Endless drive belts are changed through an opening 448 mm long and 110 mm high in a robot's 8 mm steel hull side, and this part closes it and carries the outer bearings of two shafts. From the opening's lower front corner, a 40 mm shaft stands at (97, 49) and a 30 mm shaft at (359, 62); their two-bolt flange bearings stand on the outer face, with M14 bolts 144 and 117 mm apart in level rows. An M10 jack screw pushes each bearing, under the first one's rear ear and against the second one's front ear; its lug, 30 mm wide, is welded to the outer face. To tension the drive, the first shaft must move from 3 mm down to 9 mm up and the second 6 mm either way lengthwise, while a chain presses the first one down with up to 14 kN; 40 are needed a year, for splashed mud.

The cover is part of the drive's structure, so it is as thick as the hull: 8 mm S355, laser cut flat, and painted once the jack screws' lugs are welded on. The bare plate fits either side of the robot, but the lugs make it left or right: 20 of the 40 get them on one face, and 20 on the other. Half of the chain's 14 kN goes to the first bearing's front bolt, which presses 7,000 / (14 × 8) = 63 MPa on its hole; the slotted rear bolt clamps with about 50 kN, which at a friction of 0.12 holds 6 kN of the other 7, and the jack screw under that ear takes the rest.

It laps the opening by 30 mm all round, 508 × 170 mm. Fourteen M8 screws stand in the middle of that lap, 96 mm apart in the long rows. The chain pulls off their middle, so the front ones take the most, about 1.9 kN each.

Tensioning is cut into the plate. The second bearing's bolts have level slots with 12 mm of travel. The first bearing swings about its front bolt, which has a plain hole; the rear bolt moves twice as far as the shaft, so its upright slot allows 6 mm down and 18 mm up. The shaft holes are 20 mm larger than the shafts, which leaves 1 mm at the top of the lift.

The upright slot needs a wider washer to keep mud out. At either end of the travel its far end lies 32 mm from the bolt, beyond the bearing's ear, and the 44 mm washer that covers the level slots would leave 10 mm open. Behind the plate, that bolt therefore has a washer 70 mm across, laser cut from 3 mm wear steel. It laps the slot's far end by 3 mm at either end of the travel, and stays at least 7 mm clear of the opening's edges.

The model, in build123d:

```python
"""Bearing cover. Closes the belt window and carries the outer bearings of both belt shafts.

x runs to the rear and z up from the robot's origin, so the opening's lower front corner lies at x = -1016, z = 585; y = 0 is the middle of the plate.
The brief's first shaft is the chain shaft, and its second the belt shaft.
"""

import math
from build123d import *

X, Y, Z = Vector(1, 0, 0), Vector(0, 1, 0), Vector(0, 0, 1)
SIDES = NEAR, FAR = -1, 1
CUT = Mode.SUBTRACT
CLEAR = {4: 4.5, 5: 5.5, 6: 6.6, 8: 9, 10: 11, 12: 13.5, 14: 15.5, 16: 17.5, 20: 22}  # ISO 273 clearance holes
SPROCKET = (-860, 378)  # x and z of the shaft that the chain drives
DRIVE_T = 8
BELT_PITCH, BELT_TEETH, PULLEY_TEETH = 8, 140, {"first": (22, 112), "second": (25, 112)}
CHAIN_PITCH = 25.4
CHAIN_LINKS = 38
CHAIN_TEETH = (11, 23)
STAGE_ANGLES = (103, 3, -84)  # sprocket shaft to chain shaft to belt shaft to motor
BELT_TRAVEL = 12  # motor and belt shaft slide so far in their slots to tension the belts
CHAIN_TRAVEL = (-3, 9)  # the chain shaft's bearings swing about their front bolts, and so lift it to tension the chain
BELT_WINDOW, WINDOW_LAP, WINDOW_SCREWS = (-1016, -568, 585, 695), 30, 6  # the belts are changed through it; screws in each long row
UNITS = {  # flange bearings: bore, length, width, bolt spacing, bolt, flange, housing and overall height
    "UCFL206": (30, 148, 80, 117, 14, 14, 31, 40), "UCFL208": (40, 175, 100, 144, 14, 15, 36, 51),
    "UCF210": (50, 143, 143, 111, 14, 18, 40, 55), "UCF212": (60, 175, 175, 143, 16, 20, 48, 69)}


def outline(*corners):
    """A closed sketch; a third number rounds that corner."""
    with BuildSketch() as sketch:
        Polygon(*[tuple(c)[:2] for c in corners], align=None)
        for c in corners:
            if isinstance(c, tuple) and len(c) > 2 and c[2]:
                fillet(sketch.vertices().sort_by_distance((c[0], c[1], 0))[0], c[2])
    return sketch.sketch


def oblong(a0, a1, b0, b1, radius=0):
    return outline((a0, b0, radius), (a1, b0, radius), (a1, b1, radius), (a0, b1, radius))


def discs(d, *centres):
    with BuildSketch() as sketch:
        with Locations(*(centres or [(0, 0)])):
            Circle(d / 2)
    return sketch.sketch


def slots(length, width, angle, *centres):
    with BuildSketch() as sketch:
        with Locations(*centres):
            SlotOverall(length, width, rotation=angle)
    return sketch.sketch


def polar(radius, angle, about=(0, 0)):
    return about[0] + radius * math.cos(math.radians(angle)), about[1] + radius * math.sin(math.radians(angle))


def grid(a, b):
    return [(i * a / 2, j * b / 2) for i in SIDES for j in SIDES]


def pad(sketch, axis, start, end, mode=Mode.ADD):
    """Extrudes a sketch in (y, z), (x, z) or (x, y) between two values of the third axis."""
    low = min(start, end)
    plane, way = {"x": (Plane.YZ.offset(low), X), "y": (Plane.XZ.offset(-low), Y), "z": (Plane.XY.offset(low), Z)}[axis]
    extrude(sketch.moved(plane.location).faces(), amount=abs(end - start), dir=way, mode=mode)


def rim(points):
    return zip(points, points[1:] + points[:1])


class Loop:
    """A belt's pitch line, anticlockwise round wheels of (centre, radius, belt length a turn)."""

    def __init__(self, *wheels):
        self.wheels, self.runs, self.starts = wheels, [], []
        self.leaves = [math.degrees(math.atan2(b[1] - a[1], b[0] - a[0]) - math.acos((r - q) / math.dist(a, b))) for (a, r, _), (b, q, _) in rim(wheels)]
        self.length = 0
        for k, ((a, r, round_length), (b, q, _)) in enumerate(rim(wheels)):
            wrap, ends = (self.leaves[k] - self.leaves[k - 1]) % 360, (polar(r, self.leaves[k], a), polar(q, self.leaves[k], b))
            self.starts.append(self.length)
            self.runs.append((wrap, wrap / 360 * round_length, ends))
            self.length += wrap / 360 * round_length + math.dist(*ends)

    def at(self, s):
        """The place so far along, with x pointing out of the loop."""
        k = max(i for i, start in enumerate(self.starts) if start <= s % self.length)
        (centre, r, _), (wrap, arc, (p, q)), s = self.wheels[k], self.runs[k], s % self.length - self.starts[k]
        if s < arc:
            angle = self.leaves[k - 1] + wrap * s / arc
            return Location(polar(r, angle, centre), angle)
        return Location(polar(s - arc, self.leaves[k] + 90, p), self.leaves[k])

    def phase(self, k, pitch):
        """The angle at which wheel k holds a tooth."""
        return self.leaves[k - 1] + (-self.starts[k] % pitch) / self.wheels[k][2] * 360

    def wire(self, offset=0):
        arcs = [[polar(r + offset, self.leaves[k - 1] + self.runs[k][0] * f, c) for f in (0, 0.5, 1)] for k, (c, r, _) in enumerate(self.wheels)]
        return Wire([edge for a, b in rim(arcs) for edge in (Edge.make_three_point_arc(*a), Edge.make_line(a[2], b[0]))])

    def band(self, inner, outer):
        return Face(self.wire(outer), [self.wire(inner)])


def toothed(pitch, teeth, chain=False):
    """Pitch radius and belt length a turn of a pulley or chain wheel."""
    return pitch / 2 / math.sin(math.pi / teeth) if chain else pitch * teeth / math.tau, pitch * teeth


def centre_distance(small, large, length):
    distance = length / 4
    for _ in range(30):
        distance += (length - Loop(((0, 0), *small), ((distance, 0), *large)).length) / 2
    return distance


PULLEYS = {stage: [toothed(BELT_PITCH, n) for n in teeth] for stage, teeth in PULLEY_TEETH.items()}
CHAIN_WHEELS = [toothed(CHAIN_PITCH, n, chain=True) for n in CHAIN_TEETH]
BELT_SPANS = {stage: centre_distance(*pair, BELT_PITCH * BELT_TEETH) for stage, pair in PULLEYS.items()}
CHAIN_SHAFT = polar(centre_distance(*CHAIN_WHEELS, CHAIN_PITCH * CHAIN_LINKS), STAGE_ANGLES[0], SPROCKET)
BELT_SHAFT = polar(BELT_SPANS["second"], STAGE_ANGLES[1], CHAIN_SHAFT)
SHAFT_AT = {"Belt shaft": (BELT_SHAFT, "UCFL206"), "Chain shaft": (CHAIN_SHAFT, "UCFL208"), "Sprocket shaft": (SPROCKET, "UCF212")}
WINDOW_EDGE = [edge + s * WINDOW_LAP / 2 for edge, s in zip(BELT_WINDOW, SIDES * 2)]
WINDOW_HOLES = [(WINDOW_EDGE[0] + k * (WINDOW_EDGE[1] - WINDOW_EDGE[0]) / (WINDOW_SCREWS - 1), z) for z in WINDOW_EDGE[2:] for k in range(WINDOW_SCREWS)] + [(x, sum(WINDOW_EDGE[2:]) / 2) for x in WINDOW_EDGE[:2]]


def unit_bolts(unit, centre=(0, 0)):
    spacing = UNITS[unit][3]
    holes = [(s * spacing / 2, 0) for s in SIDES] if "FL" in unit else grid(spacing, spacing)
    return [(centre[0] + a, centre[1] + b) for a, b in holes]


def lift_slots(width, lever, *centres):
    """Upright slots for what moves so many times as far as the chain shaft."""
    down, up = (lever * travel for travel in CHAIN_TRAVEL)
    return slots(width + up - down, width, 90, *[(x, z + (up + down) / 2) for x, z in centres])


def bearing_holes(name, start, end):
    """Through a wall, for a shaft and its flange bearing; a bearing that tensions a belt or the chain has slots."""
    centre, unit = SHAFT_AT[name]
    bolt, bolts = CLEAR[UNITS[unit][4]], unit_bolts(unit, centre)
    pad(discs(UNITS[unit][0] + 20, centre), "y", start, end, CUT)
    pad(slots(bolt + BELT_TRAVEL, bolt, 0, *bolts) if name == "Belt shaft" else discs(bolt, *bolts), "y", start, end, CUT)
    if name == "Chain shaft":
        pad(lift_slots(bolt, 2, bolts[1]), "y", start, end, CUT)  # a 70 mm washer behind the plate lets no mud through it


with BuildPart() as cover:
    faces = -DRIVE_T / 2, DRIVE_T / 2
    pad(oblong(*[edge + s * WINDOW_LAP for edge, s in zip(BELT_WINDOW, SIDES * 2)], 12), "y", *faces)
    pad(discs(CLEAR[8], *WINDOW_HOLES), "y", *faces, CUT)
    for name in ("Chain shaft", "Belt shaft"):
        bearing_holes(name, *faces)

result = cover.part
```
